- Takes the pull of two side-by-side springs into an arm tube.
- Datum: the tube's axis, at the bracket's rear face; y forward, z up.
- Tube: 40 mm outside, with a 6 mm cross hole at y 14. It starts to bend at y 25, so the bracket should end by about y 32.
- Both springs end in a yoke 47.6 mm wide. It turns on a 6 mm pin, 60 long, at y 7 and z 35, in two bushes 8 outside and 6 long.
- The yoke reaches from z 27 to 50 and to y 16. It rocks about 8° as the arm moves.
- A small set screw in the yoke's front, on the pin's height, must be reached with a key from ahead.
- Pull: 1,234 N in all, backward, changing with every stroke.
- Near the operator's forearm, so no sharp corners.
- 120 a year.

Pull and tube lie 35 mm apart, so this is a collar with a hood on top. I mill it from 6061-T6 billet and anodise it black.

The collar is 30 mm long with a 40.2 bore, which leaves 0.1 mm all round for adhesive. The pull alone loads about 3,700 mm² of bond with 0.33 MPa; a pin through the cross hole backs it up. The wall round the tube is only 2.4 mm, and 1.8 under the hood's mouth.

The hood's mouth is 48 wide and 20 deep, so the yoke has 0.2 mm at each side and 4 mm ahead of it to rock. Its side walls are 6 mm, exactly a bush's length. A 7 mm hole through the nose lets the key in. It sits at z 33, a little under the pin, because the screw tips with the yoke. In front the hood slopes down to the collar in flat facets, which sheds weight and leaves no step to catch a sleeve. Left plain, the rims of the rear face and of the collar's lower front would be 90° edges, and the hood's top front edge about 102°: too sharp near a forearm. So each of these has a 1 mm bevel, which a chamfer mill cuts along the straight facets, and no outer edge is then sharper than 120°. The rims of the mouth and the holes are broken by 0.3, which leaves 1.1 mm of flat between bevel and bore at the collar's ends. I have the part tumbled before it is anodised, to round off the blunt edges that remain.

The model, in CadQuery:

```python
"""Spring bracket. Bonded and pinned to the tube. y from its mouth, z from the tube's axis."""

import cadquery as cq

TUBE_D = 40
CROSS_PIN = 6
BRACKET_Y = 393
BRACKET_L = 30
BRACKET_HALF = 30
BRACKET_PIN_Y = 14
YOKE_Y, YOKE_H = 400, 35  # height over the tube's axis
YOKE_BUSH = (8, 6)


def both_sides(half):
    """The right half of an outline, followed by its mirror image."""
    return [*half, *((-x, z) for x, z in reversed(half) if x)]


def normal(a, b, c):
    """The direction square to the facet through three corners."""
    a, b, c = cq.Vector(a), cq.Vector(b), cq.Vector(c)
    return (b - a).cross(c - a).normalized()


def beyond(point, way):
    """All that lies past a plane through the point."""
    return cq.Workplane(cq.Plane(origin=point, normal=way)).rect(200, 200).extrude(100)


def bevel(middle, a, b, width):
    """What a bevel takes off the edge between facets with normals a and b."""
    out = (a + b).normalized()
    return beyond(cq.Vector(middle) - out * (width * out.cross(a).Length), out)


MOUTH_HALF, MOUTH_DEPTH = BRACKET_HALF - YOKE_BUSH[1], 20
MOUTH = [(10, TUBE_D / 2 + 2), (MOUTH_HALF, 5.5), (MOUTH_HALF, 51), (0, 62)]
KEY_HOLE, KEY_Z = 7, YOKE_H - 2  # through the nose, for the yoke's set screw
NOSE_ROOM, NOSE_FLOOR = (-20, 20, MOUTH[0][1], 43), 24
EDGE_BEVEL, RIM_BEVEL = 1, 0.3  # on the outer edges, near a forearm, and round the mouth and the holes; tumbling rounds what edge is left

wall = TUBE_D / 2 + 2.5
collar = [(9.5, -wall), (wall, -9.5)]
hood = [*collar, (BRACKET_HALF, 22), (BRACKET_HALF, 48), (16, 62)]

# the hood's outline, bevelled round the front and under the collar
body = (
    cq.Workplane("XZ")
    .polyline(both_sides(hood))
    .close()
    .extrude(-BRACKET_L)
    .faces("<Y")
    .edges()
    .chamfer(EDGE_BEVEL)
    .faces(">Y")
    .edges(cq.selectors.BoxSelector((-wall, BRACKET_L - 1, -wall - 1), (wall, BRACKET_L + 1, -10)))
    .chamfer(EDGE_BEVEL)
)

# the facets that slope from the hood back to the collar
hood_y = MOUTH_DEPTH + 2
collar_low = (wall, -9.5, BRACKET_L)
low = (wall, BRACKET_L, -9.5)
high = (wall, BRACKET_L, 9.5)
crown = (9.5, BRACKET_L, wall + 3)
shoulder = (BRACKET_HALF, hood_y, 48)
top, top_left = (16, hood_y, 62), (-16, hood_y, 62)
corner_slope = normal(crown, top, shoulder)
top_slope = normal(crown, top_left, top)

for tool in (
    beyond(high, normal(low, high, shoulder)),
    beyond(high, normal(high, crown, shoulder)),
    beyond(crown, corner_slope),
    bevel((23, hood_y, 55), corner_slope, cq.Vector(1, 0, 1).normalized(), EDGE_BEVEL),
):
    body = body.cut(tool).cut(tool.mirror("YZ"))
body = body.cut(beyond(crown, top_slope))
body = body.cut(bevel((0, hood_y, 62), top_slope, cq.Vector(0, 0, 1), EDGE_BEVEL))

mouth = (
    cq.Workplane("XZ")
    .polyline(both_sides(MOUTH))
    .close()
    .extrude(-MOUTH_DEPTH)
    .edges("|Y")
    .edges("not (<Z or >Z)")
    .fillet(12)
    .edges("|Y")
    .edges(">Z")
    .fillet(36)
    .edges("|Y")
    .edges("<Z")
    .fillet(4.2)
)
x0, x1, z0, z1 = NOSE_ROOM
nose_room = (
    cq.Workplane("XZ")
    .center((x0 + x1) / 2, (z0 + z1) / 2)
    .rect(x1 - x0, z1 - z0)
    .extrude(-NOSE_FLOOR)
    .edges("|Y")
    .fillet(4.2)
)
tube = cq.Workplane("XZ", origin=(0, -1, 0)).circle((TUBE_D + 0.2) / 2).extrude(-40)
key_hole = cq.Workplane("XZ", origin=(0, 0, KEY_Z)).circle(KEY_HOLE / 2).extrude(-40)
cross_pin = cq.Workplane("YZ", origin=(-40, BRACKET_PIN_Y, 0)).circle(CROSS_PIN / 2).extrude(80)
yoke_bush = cq.Workplane("YZ", origin=(-40, YOKE_Y - BRACKET_Y, YOKE_H)).circle(YOKE_BUSH[0] / 2).extrude(80)

bracket = body.cut(mouth).cut(nose_room).cut(tube).cut(key_hole).cut(cross_pin).cut(yoke_bush)
rims = [edge for face in bracket.faces("%PLANE").vals() for wire in face.innerWires() for edge in wire.Edges()]

result = bracket.newObject(rims).chamfer(RIM_BEVEL)
```
